The last gear of a toy's drive turns a steel shaft at 31 rpm with up to 60 mN·m, but must let go near 100 mN·m when a child holds the mechanism, and catch again by itself. It sits round a 4.3 mm seat of that shaft, above an acetal disc fast on the shaft; the disc's upper face is the datum and has six notches, 0.9 mm deep and 2.8 mm wide at the mouth, with 40° flanks, running outward from 3.6 mm radius to its rim at 6 mm. A ten-tooth acetal pinion (module 0.5, profile shift +0.3) stands 11.1 mm from the shaft's axis, from 0 to 4.1 mm up, and a collar on the shaft at 9.2 mm backs a spring of 5.9 mm outside diameter that gives 12.5 N at 6.2 mm long and 16 N at 5.4 mm. Yearly need: 60,000, greased.

Letting go and catching again asks for a gear that is loose on the shaft and climbs out of the notches against the spring. So its bore is 4.4 mm, and six ramped teeth, 0.8 mm high, hang from its lower face between 3.8 and 5.7 mm radius. With the teeth lifted and a friction coefficient of 0.2, it slips at 16 N × 4.75 mm × tan(40° + 11°) = 94 mN·m.

The centre distance gives 34 teeth, shifted inward by 0.3 of a module to suit the pinion. A face of 3 mm leaves the spring its 6.2 mm. Lifted by 0.8 mm, the gear reaches 3.8 mm, still within the pinion's height.

I mould it in PA6, since pinion and disc are both acetal. At slip the gear teeth carry 94 / 8.5 = 11 N. On one tooth near its tip, 1.1 mm above a root 0.81 mm thick without its fillets, that makes 6 × 11 × 1.1 / (3 × 0.81²) = 37 MPa, while moist PA6 yields at some 45 MPa. That leaves little to spare, and in sharp corners nylon cracks under repeated slips. So the roots have a radius of 0.2 mm, a quarter of the tooth's thickness there. It ends 0.2 mm above the root circle, and the pinion's tips stay 0.3 mm off that circle, so it fits. Gear and clutch teeth come from the same half of the mould.

The model, in CadQuery:

```python
"""Output gear."""

import math
import cadquery as cq

MODULE = 0.5
PRESSURE_ANGLE = 20
ADDENDUM = 1.15
SHIFT = 0.3
BACKLASH = 0.04
ROOT_FILLET = 0.2  # keeps the nylon from cracking at the tooth roots
OUTPUT_TEETH = 34
DOG_D = 12
DOG_TEETH = 6
DOG_TOOTH_H = 0.8
DOG_TOOTH_W = 2.8
DOG_FLANK = 40
OUTPUT_FACE = 3
RUN_PLAY = 0.1
GEAR_SEAT_D = 4.3


def polar(r, angle):
    return r * math.cos(math.radians(angle)), r * math.sin(math.radians(angle))


def slope(angle):
    return math.tan(math.radians(angle))


def turned(points):
    """A body of revolution about z from its (radius, z) corners."""
    return cq.Workplane("XZ").polyline(points).close().revolve(360, (0, 0), (0, 1))


def shaft_bore(d, z0, z1):
    """A bore with a lead-in at z1."""
    lead = math.copysign(0.3, z1 - z0)
    return turned([(0, z0), (d / 2, z0), (d / 2, z1 - lead), (d / 2 + 0.3, z1), (0, z1)])


def gear_outline(teeth, shift=0.0, thinning=BACKLASH):
    """Involute teeth, the first on +x."""
    pitch, alpha = MODULE * teeth / 2, math.radians(PRESSURE_ANGLE)
    base = pitch * math.cos(alpha)
    root = pitch - MODULE * (1.25 - shift)
    tip = pitch + MODULE * (ADDENDUM + min(shift, 0))
    middle = (base + tip) / 2
    step = 360 / teeth

    def involute(a):
        return math.tan(a) - a

    def half(r):
        thickness = MODULE * (math.pi / 2 + 2 * shift * math.tan(alpha)) - thinning
        return math.degrees(thickness / (2 * pitch) + involute(alpha) - involute(math.acos(min(base / r, 1))))

    # Each root fillet leaves the flank at radius foot, below the base circle, and meets the root circle at angle floor
    foot = math.sqrt(root * (root + 2 * ROOT_FILLET))
    floor = half(base) + math.degrees(math.asin(ROOT_FILLET / (root + ROOT_FILLET)))

    outline = cq.Workplane("XY").moveTo(*polar(foot, -half(base)))
    for n in range(teeth):
        a = step * n
        outline = (
            outline.lineTo(*polar(base, a - half(base)))
            .threePointArc(polar(middle, a - half(middle)), polar(tip, a - half(tip)))
            .threePointArc(polar(tip, a), polar(tip, a + half(tip)))
            .threePointArc(polar(middle, a + half(middle)), polar(base, a + half(base)))
            .lineTo(*polar(foot, a + half(base)))
            .tangentArcPoint(polar(root, a + floor), relative=False)
            .threePointArc(polar(root, a + step / 2), polar(root, a + step - floor))
            .tangentArcPoint(polar(foot, a + step - half(base)), relative=False)
        )
    return outline.close()


def clutch_teeth(r0, r1, depth):
    """The ramped face teeth of the slip clutch, hanging from z = 0."""
    root, tip = DOG_TOOTH_W / 2, DOG_TOOTH_W / 2 - depth / slope(DOG_FLANK)
    tooth = (
        cq.Workplane("YZ", origin=(r0, 0, 0))
        .polyline([(-root, 0), (-tip, -depth), (tip, -depth), (root, 0)])
        .close()
        .extrude(r1 - r0)
    )
    return [tooth.rotate((0, 0, 0), (0, 0, 1), 360 * n / DOG_TEETH) for n in range(DOG_TEETH)]


result = gear_outline(OUTPUT_TEETH, -SHIFT).extrude(OUTPUT_FACE)
for dog in clutch_teeth(3.8, DOG_D / 2 - 0.3, DOG_TOOTH_H):
    result = result.union(dog)
result = result.cut(shaft_bore(GEAR_SEAT_D + RUN_PLAY, 0, OUTPUT_FACE))
```
